This plate joins the swivel housing of a heavy caster to the beam above it, so that the whole caster can be taken off from below.

Datum: the swivel's axis and the beam's underside.

1. The beam has a flat pad of 300 x 300 mm with four M20 threads on a square of 240 mm.
2. The housing has a neck 180 mm in diameter. It stands on a shoulder of 220 mm, 25 mm below the datum, and its neck ends 1 mm below the datum. A smaller boss goes on up into the beam.
3. The wheels push up with 46 kN, 160 mm off the axis in any direction. In turns, 28 kN act sideways, 320 mm below the datum.
4. The housing is made of weldable structural steel.
5. Two go into each cart, so 120 a year.

The housing's shoulder fixes the thickness at 25 mm. The free choice is the outline, and I use the whole 300 mm pad, because width spares the bolts. The wheel's push falls only 10 mm outside the plate's edge, so it asks 46 × 10/270 = 1.7 kN of a pair of bolts. The side force makes 9 kN m, of which the push itself holds 6.9 down. The rest asks 7.6 kN of a pair. That is little for M20.

The plate is S355, cut by laser, with corners of 20 mm radius. The middle hole is 180.5 mm, which lets the neck in with a quarter of a millimetre all round. The housing is then welded in, and its neck stays below the face that meets the beam.

The bolt holes are 22 mm and are drilled after welding, so distortion can't shift them from the beam's threads.

The model, in OpenSCAD:

```openscad
// Caster plate. Its lower face, on the housing's shoulder, lies on z = 0; the beam's underside is at z = 25.

$fn = 192;

SIDES = [1, -1];
HOUSING_NECK = 180;
CASTER_PLATE = 300;
CASTER_PLATE_T = 25;
CASTER_BOLTS = 240;  // M20 from below
CASTER_HOLES = [for (x = SIDES, y = SIDES) [x * CASTER_BOLTS / 2, y * CASTER_BOLTS / 2]];

module rounded_square(size, r) {
    offset(r = r)
        square(size - 2 * r, center = true);
}

linear_extrude(height = CASTER_PLATE_T)
    difference() {
        rounded_square(CASTER_PLATE, 20);
        circle(r = HOUSING_NECK / 2 + 0.25);
        for (p = CASTER_HOLES)
            translate(p)
                circle(r = 11);
    }
```
